A robot shows its state by small lights in its plastic shells. Each light needs a window that spreads the glow of one lamp on a board behind.

- Seat in the shell: a round-ended pocket, 31.3 × 8.3 mm at its floor and 1.5 mm deep. Its flanks open outward by 13°.
- Light arrives through a slot of about 28 × 5 mm in the pocket's floor.
- The window may stand at most 1 mm proud of the shell, and must not catch a sleeve or a cloth.
- It must stay in place when the shell is knocked, and look the same in every shell.
- Indoors, wiped with mild cleaners.
- Five on each robot, 750 a year.

Diffusing polycarbonate spreads a single lamp over the whole window and survives knocks. The piece is tiny and 750 a year are needed, all alike, so it is moulded.

The lower part is 31 × 8 mm and follows the pocket's 13° flanks, with 0.15 mm of play a side for the adhesive. The tapered flanks guide the window in until it rests on the ledge round the slot. They don't touch it there, so it can lie up to 0.15 mm off centre, with a gap of 0 on one side and 0.3 mm on the other; it is centred by eye before the adhesive sets.

Above the shell it rises 0.7 mm and leans in at 35° from upright all round, so a cloth slides over it. That makes the shell's surface the widest line of the window, about 31.7 × 8.7 mm. The mould parts there, and both halves release without slides. The gate is in the middle of the back, where its mark is hidden. Total thickness is 2.2 mm.

The model, in build123d:

```python
"""Light window."""

import math
from functools import cache
from build123d import *

DRAFT = 1.5


def oblong(length, width, z=0):
    side = (length - width) / 2
    return Pos(0, 0, z) * Wire([Edge.make_line((-side, -width / 2), (side, -width / 2)), Edge.make_three_point_arc((side, -width / 2), (length / 2, 0), (side, width / 2)),
                Edge.make_line((side, width / 2), (-side, width / 2)), Edge.make_three_point_arc((-side, width / 2), (-length / 2, 0), (-side, -width / 2))])


def dish(size, low, high, flare, place=Location()):
    """An oblong of that size at low, which widens upward by an angle."""
    grow = 2 * (high - low) * math.tan(math.radians(flare))
    return place * Solid.make_loft([oblong(*size, low), oblong(size[0] + grow, size[1] + grow, high)], ruled=True)


def fall(length, angle=DRAFT):
    return length * math.tan(math.radians(angle))


WINDOW, WINDOW_SUNK, WINDOW_FLARE = (31, 8), 1.5, 13


@cache
def make_window():
    with BuildPart() as window:
        add(dish(WINDOW, -WINDOW_SUNK, 0, WINDOW_FLARE))
        add(dish([v + 2 * fall(WINDOW_SUNK, WINDOW_FLARE) for v in WINDOW], 0, 0.7, -35))
    return window.part


result = make_window()
```
